- Closes the battery well in the belly of a floor robot, and is removed to change the pack.
- Datum: the middle of the recess and the belly's outer face.
- Recess in the belly: 145 × 60 mm, 2 mm deep, with R3 corners and a 0.8 mm round at its inner edge.
- Three bosses for 2.2 mm screws: two at 55 mm either side of the middle and 26 mm rearward, one on the centreline 26 mm forward.
- Behind it lies a 395 g pack on a foam cushion. Together they press on the door with about 10 N.
- The belly runs 10 mm above the floor, over dust, damp and door sills.
- Quantity: 50,000 a year.

The door has to lie flush in a recess 2 mm deep, so it is a plain plate of that thickness, moulded in ABS.

It measures 144.4 × 59.4 mm, which leaves 0.3 mm of play all round. The inner edge has the recess's 0.8 mm round, so it seats fully.

Three 2.6 mm holes take the screws. If the whole 10 N bent the plate across the 110 mm between the rear screws, the moment would be 275 N mm. On a 59.4 × 2 mm section that is 7 MPa, far below what ABS bears. Sag counts for more. With a modulus of 2300 MPa, and the 10 N spread by the cushion over 100 mm, the plate would sag 2.1 mm on the rear screws alone. But the front screw bears half of the load, and those 5 N lift the middle by 1.5 mm. About 0.6 mm remains, or less, as the cushion eases when the plate gives, so it needs no ribs.

Pan heads would stand 1.8 mm below the belly. That would leave 8.2 mm under them, and a door sill that reaches the belly could catch on them. So the three holes are countersunk from outside, 90° and 4.4 mm wide, for countersunk screws. Their heads are 1.1 mm deep, so they lie flush in the 2 mm plate.

The part in CadQuery (millimetres):

```python
"""Battery door. The middle of the recess lies at x = 0, y = -73, the belly's outer face at z = 10; +y is rearward, +z up."""

import cadquery as cq

WALL = 2.0
PLAY = 0.3
SMALL_CLEAR_D = 2.6
SMALL_SINK_D = 4.4  # for the heads of countersunk 2.2 screws
FLOOR_Z = 10
DOOR_X, DOOR_Y, DOOR_EDGE_R = 72.5, (-103, -43), 0.8
DOOR_SCREWS = [(-55, -47), (55, -47), (0, -99)]

# seen from below, with the local y axis pointing forward
outer_face = cq.Plane(origin=(0, 0, FLOOR_Z), xDir=(1, 0, 0), normal=(0, 0, -1))

door = (
    cq.Workplane("XY", origin=(0, sum(DOOR_Y) / 2, FLOOR_Z))
    .box(2 * (DOOR_X - PLAY), DOOR_Y[1] - DOOR_Y[0] - 2 * PLAY, WALL, centered=(True, True, False))
    .edges("|Z")
    .fillet(3)
    .faces(">Z")
    .edges()
    .fillet(DOOR_EDGE_R)
    .copyWorkplane(cq.Workplane(outer_face))
    .pushPoints([(x, -y) for x, y in DOOR_SCREWS])
    .cskHole(SMALL_CLEAR_D, SMALL_SINK_D, 90)  # countersinks, so that no head catches on a sill
)

result = door
```
